Needed: the last intermediate gear before the wheel axle of a robot vacuum's drive, 200,000 a year. It spins on a fixed 2.5 mm steel pin between thrust faces 9.55 mm apart; heights count from the lower one.

- It is driven by a nylon spur pinion 15.6 mm away: 13 teeth, module 0.6, shift +0.3, from 5.35 to 9.25 high. Reduction 3 to 1.
- It drives a glass-filled nylon spur gear 15.75 mm away: 33 teeth, module 0.7, shift −0.4, from 0.15 to 5.45 high. Reduction 2.75 to 1.
- That output gear is 23.9 mm across, and above it the axle has a collar of 6.2 mm diameter. The driving pinion is in one piece with a wheel 20.1 mm across, from 2.15 to 5.35 high. All three must stay clear.

A jammed wheel puts 0.2 N m on this gear; normal running is about 0.04 N m at 319 rpm. It is greased for life.

In a stall the small end carries 0.2 / 0.0042 = 48 N on its teeth, so that end sets the design. It has 12 teeth of module 0.7 with a shift of +0.4, which avoids undercut and thickens the roots. The roots are rounded too. The teeth are 5.8 mm long and cover the whole output gear.

The driven end has 39 teeth of module 0.6. Its tip radius of 12.1 mm passes the axle's collar by 0.5 mm, and its underside clears the output gear by the same. The small end's tip radius of 5.18 mm passes the driving gear's wheel by 15.6 − 10.05 − 5.18 = 0.37 mm.

Acetal runs well against the plain nylon pinion. The output gear's glass fibres wear it faster; the grease slows that, but a life test must show that the small end lasts. Spur teeth draw straight from the mould, so wheel, pinion and a 2.6 mm bore come out finished in one shot. Three gates stand in line with gaps of the wheel, so there the melt meets in the middle of a tooth and not at a weak root. In the pinion it meets 4.6° off a tooth's middle, which is 0.3 mm at the root circle and still inside the tooth. The wheel is dished to a 1.6 mm web. End play is 0.15 mm a side.

The part in FreeCAD (millimetres):

```python
"""Third gear, drawn about its own axis. The lower thrust face, from which the brief counts heights, is at Z = -12.25."""

import math
import FreeCAD as App
import Part
from FreeCAD import Vector


def polar(radius, angle, level=0):
    return Vector(radius * math.cos(math.radians(angle)), radius * math.sin(math.radians(angle)), level)


def lean(height, angle):
    """How far a drafted side leans over a height."""
    return abs(height) * math.tan(math.radians(angle))


class Teeth:
    """A ring of involute teeth between two levels."""

    def __init__(self, module, count, shift, low, high):
        self.module = module
        self.count = count
        self.shift = shift
        self.low = low
        self.high = high
        self.pitch_r = module * count / 2
        self.tip_r = self.pitch_r + module * (1 + shift)
        self.root_r = self.pitch_r - module * (1.25 - shift)


INSIDE_R = 0.5
LEAD_IN = 0.3
PRESSURE_ANGLE = 20
THINNING = 0.05  # taken off each tooth for backlash
ROOT_FILLET = 0.38  # in modules, as on the ISO 53 rack
THIRD_WHEEL = Teeth(0.6, 39, -0.3, -6.3, -3.1)
THIRD_PINION = Teeth(0.7, 12, 0.4, -12.1, THIRD_WHEEL.low)
GEAR_WEB, GEAR_RIM, GEAR_HUB_WALL = 1.6, 1.3, 1.2
GATES, GATE_D, GATE_R, PIP_DRAFT = 3, 1, 4.2, 8  # a stepped gear's ring of pin gates
END_PLAY = 0.15  # at each end of a gear and of the axle
PIN_D = 2.5
PIN_PLAY = 0.1
SOCKET_END = -2.7


def post(at, radius, start, end, angle=0):
    """A round boss or hole from one level up to another; it narrows on the way by the angle."""
    height = end - start
    base = Vector(at.x, at.y, start)
    if angle:
        return Part.makeCone(radius, radius - lean(height, angle), height, base)
    return Part.makeCylinder(radius, height, base)


def seat(at, diameter, mouth, floor, lead_in=LEAD_IN):
    """A bore with a chamfer at its mouth."""
    bore = post(at, diameter / 2, mouth, floor)
    chamfer = post(at, diameter / 2 + lead_in, mouth, mouth + 2 * lead_in, 45)
    return bore.fuse(chamfer)


def tooth_outline(teeth):
    """Involute teeth with rounded roots in plan, with one tooth on +X."""
    pressure = math.radians(PRESSURE_ANGLE)
    base_r = teeth.pitch_r * math.cos(pressure)
    half = (math.pi / 2 + 2 * teeth.shift * math.tan(pressure)) / teeth.count - THINNING / 2 / teeth.pitch_r

    def half_angle(radius):
        roll = math.acos(min(base_r / radius, 1))
        return math.degrees(half + math.tan(pressure) - pressure - math.tan(roll) + roll)

    step = 360 / teeth.count
    radii = [teeth.root_r] + [base_r + (teeth.tip_r - base_r) * (k / 4) ** 1.5 for k in range(5)]
    spline = Part.BSplineCurve()
    spline.interpolate([polar(radius, -half_angle(radius)) for radius in radii])
    flank = spline.toShape()

    # The root fillet's centre lies one fillet radius off both the flank and the root circle
    fillet_r = ROOT_FILLET * teeth.module
    first, last = spline.FirstParameter, spline.LastParameter
    for _ in range(50):
        middle = (first + last) / 2
        foot, along = flank.valueAt(middle), flank.tangentAt(middle)
        centre = foot + Vector(along.y, -along.x, 0) * fillet_r
        if centre.Length < teeth.root_r + fillet_r:
            first = middle
        else:
            last = middle
    heel_angle = -math.degrees(math.atan2(centre.y, centre.x))
    heel = polar(teeth.root_r, -heel_angle)
    outward = foot + heel - centre * 2
    outward.normalize()

    fillet = Part.Arc(foot, centre + outward * fillet_r, heel).toShape()
    rising = spline.toShape(middle, spline.LastParameter)
    tip_angle = half_angle(teeth.tip_r)
    tip = Part.Arc(polar(teeth.tip_r, -tip_angle), polar(teeth.tip_r, 0), polar(teeth.tip_r, tip_angle)).toShape()
    falling = rising.mirror(Vector(0, 0, 0), Vector(0, 1, 0))
    far_fillet = fillet.mirror(Vector(0, 0, 0), Vector(0, 1, 0))
    root = Part.Arc(polar(teeth.root_r, heel_angle), polar(teeth.root_r, step / 2),
                    polar(teeth.root_r, step - heel_angle)).toShape()

    edges = []
    for k in range(teeth.count):
        for edge in (fillet, rising, tip, falling, far_fillet, root):
            edges.append(edge.rotated(Vector(0, 0, 0), Vector(0, 0, 1), k * step))
    return Part.Face(Part.Wire(edges))


def toothed(teeth):
    """A ring of teeth."""
    outline = tooth_outline(teeth).translated(Vector(0, 0, teeth.low))
    return outline.extrude(Vector(0, 0, teeth.high - teeth.low))


def dish(inner_r, outer_r, face, floor):
    """The core of a wheel from its upper face, between hub and rim."""
    side = lean(face - floor, 3)
    base = Vector(0, 0, floor)
    core = Part.makeCone(outer_r - side, outer_r, face - floor, base)
    core = core.cut(Part.makeCone(inner_r + side, inner_r, face - floor, base))
    corners = [e for e in core.Edges if e.BoundBox.ZMax < floor + 0.01]
    return core.makeFillet(INSIDE_R, corners)


def gate_places(wheel, radius, pitches=0.5):
    """A ring of pin gates, each in line with a tooth gap, so that the flows meet in the middle of a tooth and not at its root."""
    return [polar(radius, 360 * (k / GATES + pitches / wheel.count)) for k in range(GATES)]


wheel = THIRD_WHEEL
pinion = THIRD_PINION
axle_at = Vector(0, 0, 0)

bore, low, high = PIN_D + PIN_PLAY, pinion.low, SOCKET_END - END_PLAY
hub_r, rim_r = bore / 2 + GEAR_HUB_WALL, wheel.root_r - GEAR_RIM
face, floor = wheel.high, wheel.low + GEAR_WEB

gear = toothed(wheel).cut(dish(hub_r, rim_r, face, floor))
gear = gear.fuse(toothed(pinion))
gear = gear.fuse(post(axle_at, hub_r, face, high))
gear = gear.cut(seat(axle_at, bore, low, high))

# The gates break off on pips in the dish, clear of the hub's thrust face
for at in gate_places(wheel, GATE_R):
    gear = gear.fuse(post(at, GATE_D / 2 + lean(high - floor, PIP_DRAFT), floor, high, PIP_DRAFT))

result = gear.removeSplitter()
Part.show(result)
```
